In a grip-assist glove, each of two covered fingers has a grip strip along its inside. This part links the root of that strip to the glove's palm.

- The strip is 14 mm wide and starts 15 mm ahead of the knuckle axis.
- The palm's edge lies behind it, across a gap of about 2 mm at the ring finger and 5 mm at the middle finger. That is with the knuckle bent about 37°, as round a bottle; the gap widens as the finger straightens. One part must serve both.
- It is sewn to both edges and may lap up to 7 mm onto each.
- The knuckle bends to 90° thousands of times, and the link must neither hold the finger back nor form a hard ridge under a gripped handle.
- Two per glove, 600 a year.

This link sits in a crease under load, so it should be thin and elastic. I use a 0.5 mm knit, which can be sewn onto the strip without a noticeable step.

A plain rectangle is enough. At 16 mm along the finger it spans the wider gap of 5 mm and leaves 11 mm to share between the two laps, 5.5 mm each. At the narrower gap the laps are simply longer, 7 mm each, so both fingers take the same piece. Its 10 mm width keeps it 2 mm inside each edge of the 14 mm strip, out of the strip's side seams. The corners have a 1 mm radius. It is laser-cut flat, which needs no tool.

The opening hand sets the length and the seams. The link runs 13 to 14 mm from the knuckle axis, so straightening the finger from 37° (0.65 rad) asks for 8 to 9 mm more length. With the laps sewn down, only the 2 or 5 mm in the gap could stretch, and the link would hold the finger back. So it is sewn only along its two ends, 2 mm in. That leaves 12 mm free, which has to stretch by 9 / 12 = 75%, and I choose a knit that stretches by at least 100% along the finger. A piece 12 mm long, sewn the same way, would have 8 mm free and need 9 / 8 = 113%.

The part in FreeCAD (millimetres):

```python
"""Palm gusset, drawn flat about its own middle, not from the knuckle axis; X runs along the finger."""

import FreeCAD as App
import Part
from FreeCAD import Vector

RIBBON = 0.5
PALM_GUSSET = (16, 10)  # the knit stretches by at least 100% along the first


def oblong(width, length, radius):
    """A flat ribbon piece with rounded corners, centred on the origin."""
    box = Part.makeBox(width, length, RIBBON, Vector(-width / 2, -length / 2, 0))
    corners = [e for e in box.Edges if e.BoundBox.ZLength > RIBBON / 2]
    return box.makeFillet(radius, corners)


# It joins a finger's palm strip to the palm, sewn only along its two ends, 2 in, so that 12 between the seams is free to stretch
gusset = oblong(*PALM_GUSSET, 1)

result = gusset
Part.show(result)
```
